The cutting disc of a robotic mower hangs under its motor and turns at 3,000 rpm. This part carries the disc on the motor's shaft. Datum: the disc's upper face on the axis, z up, in mm.

- Disc: plastic, 3 thick at the middle, with a 12.2 centre hole and three 4.5 holes on a circle of 28. M4 x 8 screws come from below.
- Shaft: 7.98 across, ending at z = -2. It has a flat 3.5 from the axis between z = 5.7 and 11.3.
- From z = 11.3 up, a fixed housing leaves a hole of 22. The motor's face is at z = 12.3.
- Motor torque: 0.5 Nm peak, also in braking.
- The disc must run true, and must not drop if a screw works loose.
- Wet grass. Comes off with hand tools.
- 30,000 a year.

Running true decides this part. Bore, pilot and the face that the disc sits on have to agree, so I turn and ream them in one chucking from 6061-T6 bar. Only the threads follow.

A pilot 12 mm across and 2.5 long centres the disc in its 12.2 mm hole. The flange is 38 mm across, for a wide seat, and 5 thick. With the disc's 3 mm, the M4 x 8 screws end level with its top.

The boss is 18 mm across and reaches into the housing's 22 mm hole. It ends at z = 12, which leaves 0.3 to the motor's face. No shoulder on the shaft sets that gap, so a 6.3 mm gauge stands between flange and housing while the set screw is tightened. Its wall of 5 mm gives a set screw a full length of thread.

The M4 set screw stands at z = 8.5, in the middle of the flat. At 0.5 Nm it holds 0.5 / 0.0035 = 143 N. The flat stops short of the shaft's end, so a slack screw catches on its lower step before the disc can fall. That step is only 3.99 - 3.5 = 0.49 mm high, though, and at a pitch of 0.7 the screw clears it after 0.7 of a turn. So the screw must go in with medium-strength thread-locking compound, which keeps it from backing out and still yields to a hex key.

CAD program (OpenSCAD, mm):

```openscad
// Disc hub.

$fn = 96;

LEAD_IN = 0.4;
DISC_PCD = 28;

pilot = 12;
pilot_l = 2.5;
flange = 38;
flange_t = 5;
boss = 18;
top = 12;
bore = 8;
grub = 8.5;

screw_d = 4;
grub_d = 4;
eps = 0.01;

// A half section (radius, z) to revolve about z.
module profile() {
    polygon([
        [bore / 2, -pilot_l],
        [pilot / 2 - LEAD_IN, -pilot_l],
        [pilot / 2, LEAD_IN - pilot_l],
        [pilot / 2, 0],
        [flange / 2, 0],
        [flange / 2, flange_t],
        [boss / 2, flange_t],
        [boss / 2, top],
        [bore / 2, top]
    ]);
}

// z = 0 is the face that the disc is screwed to.
module disc_hub() {
    difference() {
        rotate_extrude() profile();

        for (a = [0, 120, 240])
            rotate([0, 0, a])
                translate([DISC_PCD / 2, 0, -eps])
                    cylinder(d = screw_d, h = flange_t + 2 * eps);

        translate([0, 0, grub])
            rotate([0, -90, 0])
                cylinder(d = grub_d, h = boss);
    }
}

disc_hub();
```
